A small stepper motor tilts a phone through this worm, which meshes 16.5 mm from the motor's face with an acetal wheel of 60 teeth, module 0.5, 20 degree flanks, whose axis lies 18 mm away at right angles. The motor's shaft is 4 mm across and 8 mm long, with an open slot for a 2 mm cross pin at 5.8 mm; a 3 x 8 x 4 mm ball bearing sits from 25.5 to 29.5 mm and has to take 33 N of thrust either way, none of which may reach the motor. The drive turns at up to 300 rpm, gives up to 14.5 mN m at a crawl, is greased to a friction of 0.1, must hold the phone without current, and is built 50,000 times a year.

Holding without current asks for a lead angle below the friction angle, 6.1 degrees at 0.1. The wheel's pitch circle is 30 mm, which leaves 6 mm for the worm. One start then gives atan(0.5 / 6) = 4.8 degrees.

Brass C360 is quick to turn and runs well on acetal. Thread and journal are cut in one set-up, so they share an axis.

The thread runs from 12 to 21.5 mm, some 4.5 mm or more to each side of the mesh. Necks below the root diameter at both ends let the tool run out. A 4.02 mm bore slides on the motor shaft, and the pin is pressed into the worm but floats in the shaft's slot, so it passes torque and no thrust.

At the far end a 4 mm shoulder and a clip in a 2.3 mm groove hold the bearing both ways. Thrust at the groove is 33 / 4.2 = 8 MPa.

CAD program (FreeCAD, mm):

```python
"""Worm."""

import FreeCAD as App
import Part
from FreeCAD import Vector
from math import pi, radians, tan

MODULE = 0.5
PRESSURE = 20
WORM_PITCH_D, WORM_LEAD = 6, pi * MODULE
MOTOR_BACK = 16.5
WORM_FROM, WORM_BORE_TO, WORM_HUB, WORM_RELIEF, WORM_TO, WORM_SHOULDER, WORM_END = 2.5, 8.5, 9.5, 12, 21.5, 25.5, 31.2  # along the shaft from the motor's face
WORM_BEARING, WORM_NECK_D, WORM_CLIP = (3, 8, 4, 9.5, 0.9), 4, (2.3, 6, 0.6)  # F693; clip: groove, outside, thickness
SHAFT_D = 4
DRIVE_PIN = (2, 8)
DRIVE_PIN_Z = 5.8


def profile(*points):
    """A closed outline through the points, (radius, z) for a revolve."""
    corners = [Vector(r, 0, z) for r, z in points]
    return Part.Face(Part.makePolygon(corners + corners[:1]))


WORM_D, WORM_ROOT_D = WORM_PITCH_D + 2 * MODULE, WORM_PITCH_D - 2.5 * MODULE
WORM_GROOVE = WORM_LEAD / 2 - 2.5 * MODULE * tan(radians(PRESSURE))  # its width at the root
WORM_CLIP_Z = WORM_SHOULDER + WORM_BEARING[2]
WORM_OUTLINE = [(WORM_BEARING[0] - 0.6, WORM_END), (WORM_BEARING[0] - 0.01, WORM_END - 0.3), (WORM_BEARING[0] - 0.01, WORM_SHOULDER), (WORM_NECK_D, WORM_SHOULDER), (WORM_NECK_D, WORM_TO),
                (WORM_D - 1, WORM_TO), (WORM_D, WORM_TO - 0.5)]  # (diameter, z) from the journal's end to the thread


def make_worm():
    """Single start, right-handed, with a journal for its own bearing; z = 0 is the motor's face, and a ridge faces -y at the mesh."""
    root, out, relief = WORM_ROOT_D / 2, WORM_D / 2 + 0.1, WORM_ROOT_D / 2 - 0.1
    wide = WORM_GROOVE / 2 + (out - root) * tan(radians(PRESSURE))
    section = profile((root, -WORM_GROOVE / 2), (out, -wide), (out, wide), (root, WORM_GROOVE / 2))
    path = Part.Wire(Part.makeHelix(WORM_LEAD, WORM_LEAD, WORM_PITCH_D / 2))
    sweep = Part.BRepOffsetAPI.MakePipeShell(path)
    sweep.setBiNormalMode(Vector(0, 0, 1))
    sweep.add(section.OuterWire)
    sweep.build()
    sweep.makeSolid()
    turn = sweep.shape().rotated(Vector(0, 0, 0), Vector(0, 0, 1), 90)

    worm = profile((0, WORM_END), *[(d / 2, z) for d, z in WORM_OUTLINE], (WORM_D / 2, WORM_RELIEF), (relief, WORM_RELIEF), (relief, WORM_HUB), (WORM_D / 2, WORM_HUB), (WORM_D / 2, WORM_FROM),
                   (SHAFT_D / 2 + 0.3, WORM_FROM), (SHAFT_D / 2 + 0.01, WORM_FROM + 0.3), (SHAFT_D / 2 + 0.01, WORM_BORE_TO), (0, WORM_BORE_TO))
    worm = worm.revolve(Vector(0, 0, 0), Vector(0, 0, 1), 360)

    clip_base, clip_width = Vector(0, 0, WORM_CLIP_Z), WORM_CLIP[2] + 0.05
    clip_groove = Part.makeCylinder(WORM_D, clip_width, clip_base).cut(Part.makeCylinder(WORM_CLIP[0] / 2, clip_width, clip_base))
    worm = worm.cut(clip_groove)
    worm = worm.cut(Part.makeCylinder((DRIVE_PIN[0] - 0.01) / 2, 2 * WORM_D, Vector(-WORM_D, 0, DRIVE_PIN_Z), Vector(1, 0, 0)))
    for k in range(-4, 4):
        worm = worm.cut(turn.translated(Vector(0, 0, MOTOR_BACK + k * WORM_LEAD)))
    return worm


result = make_worm()
Part.show(result)
```
